This part is the core of a micro servo's case. It holds the motor and angle sensor below a deck and the gears' fixed pin above it. 100,000 a year; −20 to +60 °C.

Datum: centre of the lower rim, z up, mm.

- Outline 22.5 × 11.5, corners R0.9; upper rim at z 11.8. Both covers have 0.8 walls and R1.4 corner posts; the lower is inset 0.05.
- Motor at x 5.95, from below: Ø10, 8 across flats along x, 12 long, nose Ø4.
- Sensor at x −5.45, from below: 8 × 8 × 3.5, bush Ø3.4, 38 N sideways.
- Pin Ø1.2 at x 0.55, 26 N sideways. Its gear runs at z 12.0.
- Screws Ø1.2 at (±9.9, ±4.4), right through.
- Board, 9.2 wide: top face at z −2.55, to be held level for soldering.
- Lead at the −x end: three Ø1.1 cores side by side, centred at z −2.0, in a 3.4 wide notch; must resist a tug.

One deck has to place three axes, so all three seats are in one moulding of PA6-GF30. The deck is 1.0 mm thick. Nose and bush seats are 0.03 mm under size and the pin's 0.01 mm, so each is a light press fit at nominal size.

The pin's seat is 2.7 mm deep, which keeps the mean pressure to 26 / (1.2 × 2.7) = 8 MPa. It needs a boss under the deck, which grows out of the partition beside the motor. A boss on top, 2.3 mm in diameter and 0.2 mm high, carries the gear at z 12.0.

The motor's pocket has 0.06 mm of play on each side at the deck and opens downwards with 0.5° of draft. The wall beside it is 0.6 mm. Two screw holes would leave only a skin there, so they open into the pocket.

Four ribs key the sensor and run 1 mm past the rim to locate the lower cover. Four feet reach down to the board. A tongue leaves the lead 0.2 mm less than its thickness. Spigots at both ends locate the upper cover.

The model, in CadQuery:

```python
"""Middle case."""

import math
import cadquery as cq

LENGTH, WIDTH, CORNER_R = 22.5, 11.5, 0.9
WALL, DRAFT, INSIDE_R = 0.8, 0.5, 0.2
HEAD_PROUD = 0.4
BOTTOM_H, MIDDLE_H = 5.3, 11.8
Z_BOTTOM = HEAD_PROUD
Z_MIDDLE = Z_BOTTOM + BOTTOM_H
SEAT_GRIP, PIN_GRIP = 0.03, 0.01  # every round seat that places a gear's axis is a light press fit
SIDE_PLAY = 0.06
LEAD_IN = 0.2
SCREW_X, SCREW_Y = 9.9, 4.4
SCREW_PLACES = [(sx * SCREW_X, sy * SCREW_Y) for sx in (-1, 1) for sy in (-1, 1)]
SCREW_HOLE_D = 1.4
POST_R = 1.4
CHANNEL_W = 1.2
STAGES = [(0.2, 9, 45), (0.2, 12, 48), (0.25, 12, 36), (0.25, 11, 37)]  # module, pinion, wheel
CENTRES = [module * (pinion + wheel) / 2 for module, pinion, wheel in STAGES]
OUTPUT_X = -5.45
PIN_X = OUTPUT_X + CENTRES[3]
MOTOR_X = PIN_X + CENTRES[0]
THRUST_H = 0.2
THRUST_D = 2.3
PIN_D = 1.2
PIN_DEPTH = 2.5
PIN_BOSS_D = 2.6
MOTOR_D = 10.0
MOTOR_FLATS = 8.0
MOTOR_NOSE_D = 4.0
POT_SIZE = 8.0
POT_BUSH_D = 3.4
DECK_T, PARTITION_T = 1.0, 0.8
KEY_W, KEY_PITCH, KEY_DROP = 0.8, 3.6, 1.0
FOOT_X = [OUTPUT_X - KEY_PITCH / 2, 1.7]
SPIGOT_X, SPIGOT_H = 7.4, 0.6
GRIP_W = 6.8
BOTTOM_INSET = 0.05
BOARD_Z, BOARD_T = 2.35, 0.8
CORE_D = 1.1
LEAD_Z = BOARD_Z + BOARD_T + CORE_D / 2
NOTCH_W, LEAD_SQUEEZE = 3 * CORE_D + 0.1, 0.2
SLOPE = math.tan(math.radians(DRAFT))

room_h = MIDDLE_H - DECK_T
ease = SIDE_PLAY + SLOPE * room_h
partition_x = MOTOR_X - MOTOR_FLATS / 2 - ease - PARTITION_T


def level(z):
    return cq.Workplane("XY", origin=(0, 0, z))


def room_prism(z, height, inset):
    """The inside of the case at a rim, with a post in each corner."""
    radius = POST_R + inset
    posts = (
        level(z)
        .rarray(2 * (SCREW_X + radius), 2 * (SCREW_Y + radius), 2, 2)
        .rect(4 * radius, 4 * radius)
        .extrude(height)
        .edges("|Z")
        .fillet(radius)
    )
    return (
        level(z)
        .rect(LENGTH - 2 * (WALL + inset), WIDTH - 2 * (WALL + inset))
        .extrude(height)
        .cut(posts)
        .edges("|Z")
        .filter(lambda e: max(abs(e.Center().x) - SCREW_X, abs(e.Center().y) - SCREW_Y) > INSIDE_R)
        .fillet(2 * INSIDE_R)
    )


def pot_room_section(z):
    """Half the outline of the potentiometer's room at a level; it narrows upward by the mould's draft."""
    inset = SLOPE * z
    corner_r = 2 * INSIDE_R - inset
    post_r = POST_R + inset
    reach = POST_R + 2 * INSIDE_R
    post = (-SCREW_X, SCREW_Y)
    # Centres of the roundings between pad and post, and between post and side wall
    pad_x = OUTPUT_X - POT_SIZE / 2 - ease + 2 * INSIDE_R
    turn = math.acos((pad_x + SCREW_X) / reach)
    pad = (pad_x, SCREW_Y - reach * math.sin(turn))
    side = (reach - SCREW_X, WIDTH / 2 - WALL - 2 * INSIDE_R)

    def at(centre, radius, angle):
        return (centre[0] + radius * math.cos(angle), centre[1] + radius * math.sin(angle))

    outline = (
        level(z)
        .moveTo(pad[0] - corner_r, 0)
        .lineTo(pad[0] - corner_r, pad[1])
        .threePointArc(at(pad, corner_r, math.pi - turn / 2), at(pad, corner_r, math.pi - turn))
        .threePointArc(at(post, post_r, -turn / 2), at(post, post_r, 0))
        .lineTo(side[0] - corner_r, side[1])
        .threePointArc(at(side, corner_r, 3 * math.pi / 4), at(side, corner_r, math.pi / 2))
    )
    wall_y = WIDTH / 2 - WALL - inset
    key_y = POT_SIZE / 2 + ease - inset
    half_key = KEY_W / 2 + inset
    for x in (OUTPUT_X - KEY_PITCH / 2, OUTPUT_X + KEY_PITCH / 2):
        outline = (
            outline.lineTo(x - half_key, wall_y)
            .lineTo(x - half_key, key_y)
            .lineTo(x + half_key, key_y)
            .lineTo(x + half_key, wall_y)
        )
    return outline.lineTo(partition_x - inset, wall_y).lineTo(partition_x - inset, 0).close().val()


def half_pot_room():
    """Half the potentiometer's room, with flat walls and conical roundings."""
    rim, ceiling = pot_room_section(0), pot_room_section(room_h)
    faces = [cq.Face.makeFromWires(rim), cq.Face.makeFromWires(ceiling)]
    for low, high in zip(rim.Edges(), ceiling.Edges()):
        if low.geomType() == "LINE":
            corners = [low.startPoint(), low.endPoint(), high.endPoint(), high.startPoint()]
            faces.append(cq.Face.makeFromWires(cq.Wire.makePolygon(corners, close=True)))
    faces += [face for face in cq.Solid.makeLoft([rim, ceiling], True).Faces() if face.geomType() == "CONE"]
    return cq.Solid.makeSolid(cq.Shell.makeShell(faces))


def middle_case_skin():
    """The outside of the middle case, solid, with what its deck carries."""
    skin = (
        cq.Workplane("XY")
        .sketch()
        .rect(LENGTH, WIDTH)
        .vertices()
        .fillet(CORNER_R)
        .finalize()
        .extrude(MIDDLE_H, taper=DRAFT)
    )
    # A spigot at each end locates the top cover
    spigots = (
        room_prism(MIDDLE_H, SPIGOT_H, SIDE_PLAY)
        .cut(level(MIDDLE_H).rect(2 * SPIGOT_X, WIDTH).extrude(SPIGOT_H))
        .faces(">Z")
        .edges()
        .chamfer(LEAD_IN)
    )
    # Thrust boss under gear 1
    thrust = level(MIDDLE_H).center(PIN_X, 0).circle(THRUST_D / 2).extrude(THRUST_H)
    return skin.union(spigots).union(thrust)


case = middle_case_skin()

# Motor pocket
can_r = MOTOR_D / 2 + ease
can = cq.Workplane(
    obj=cq.Solid.makeCone(can_r, can_r - SLOPE * room_h, room_h, cq.Vector(MOTOR_X, 0, 0), cq.Vector(0, 0, 1))
)
flats = level(0).center(MOTOR_X, 0).rect(MOTOR_FLATS + 2 * ease, 2 * MOTOR_D).extrude(room_h, taper=DRAFT)
case = case.cut(can.intersect(flats))

# Potentiometer's room: four ribs key its body, and a pad at the end backs the lead's tongue
pot_room = cq.Workplane(obj=half_pot_room()).mirror("XZ", union=True).faces(">Z").edges().fillet(INSIDE_R)
case = case.cut(pot_room)

# Ribs and pad run on past the rim and locate the bottom cover
pad_l = LENGTH / 2 + OUTPUT_X
keys = (
    level(-KEY_DROP)
    .pushPoints([(OUTPUT_X - KEY_PITCH / 2, 0), (OUTPUT_X + KEY_PITCH / 2, 0)])
    .rect(KEY_W, WIDTH)
    .extrude(KEY_DROP)
    .union(level(-KEY_DROP).center((OUTPUT_X - LENGTH / 2) / 2, 0).rect(pad_l, GRIP_W).extrude(KEY_DROP))
    .cut(level(-KEY_DROP).center(OUTPUT_X, 0).rect(POT_SIZE + 2 * ease, POT_SIZE + 2 * ease).extrude(KEY_DROP))
    .intersect(room_prism(-KEY_DROP, KEY_DROP, BOTTOM_INSET + SIDE_PLAY))
    .faces("<Z")
    .edges()
    .chamfer(LEAD_IN)
)
case = case.union(keys)

# Four feet reach down to the board, which is soldered while it lies against them
foot_h = Z_MIDDLE - BOARD_Z - BOARD_T
feet = (
    level(-foot_h)
    .pushPoints([(x, 0) for x in FOOT_X])
    .rect(KEY_W, WIDTH - 2 * (WALL + BOTTOM_INSET + SIDE_PLAY))
    .extrude(foot_h)
    .cut(level(-foot_h).rect(LENGTH, POT_SIZE + 2 * ease).extrude(foot_h))
    .faces("<Z")
    .edges("<Y or >Y")
    .chamfer(LEAD_IN)
)
case = case.union(feet)

# The tongue closes the bottom cover's notch and squeezes the lead
tongue_l = 2 * WALL - ease
tongue = (
    cq.Workplane(cq.Plane((BOTTOM_INSET - LENGTH / 2 + tongue_l / 2, 0, 0), (1, 0, 0), (0, 0, -1)))
    .rect(tongue_l, NOTCH_W - 2 * SIDE_PLAY)
    .extrude(Z_MIDDLE - LEAD_Z - CORE_D / 2 + LEAD_SQUEEZE, taper=DRAFT)
)
case = case.union(tongue)

# Boss round the gear pin's seat
boss_h = PIN_DEPTH + WALL - DECK_T
boss_r = PIN_BOSS_D / 2 + SLOPE * room_h
boss = cq.Workplane(
    obj=cq.Solid.makeCone(
        boss_r,
        boss_r - SLOPE * boss_h,
        boss_h,
        cq.Vector(PIN_X, 0, room_h),
        cq.Vector(0, 0, -1),
    )
).cut(
    level(room_h - boss_h)
    .center(partition_x + PARTITION_T / 2 + PIN_BOSS_D / 2, 0)
    .rect(PIN_BOSS_D, 2 * PIN_BOSS_D)
    .extrude(boss_h)
)
case = case.union(boss)
case = case.copyWorkplane(cq.Workplane("XY", origin=(PIN_X, 0, MIDDLE_H + THRUST_H))).cskHole(
    PIN_D - PIN_GRIP, PIN_D + LEAD_IN, 90, THRUST_H + PIN_DEPTH
)

# Seats of the motor's nose and the potentiometer's bush, and the screws' holes
for x, d in ((MOTOR_X, MOTOR_NOSE_D - SEAT_GRIP), (OUTPUT_X, POT_BUSH_D - SEAT_GRIP)):
    ceiling = cq.Workplane(cq.Plane((x, 0, room_h), (1, 0, 0), (0, 0, -1)))
    case = case.copyWorkplane(ceiling).cskHole(d, d + 2 * LEAD_IN, 90, DECK_T)
for x, y in SCREW_PLACES:
    screw_hole = cq.Solid.makeCone(
        SCREW_HOLE_D / 2 + SLOPE * MIDDLE_H,
        SCREW_HOLE_D / 2,
        MIDDLE_H,
        cq.Vector(x, y, 0),
        cq.Vector(0, 0, 1),
    )
    case = case.cut(cq.Workplane(obj=screw_hole))

# Beside the motor the holes open into its pocket, where only a skin would be left
for y in (-SCREW_Y, SCREW_Y):
    channel = (
        cq.Workplane(cq.Plane((SCREW_X, y, 0), (MOTOR_X - SCREW_X, -y, 0), (0, 0, 1)))
        .center(POST_R, 0)
        .rect(2 * POST_R, CHANNEL_W)
        .extrude(room_h, taper=DRAFT)
    )
    case = case.cut(channel)

result = case
```
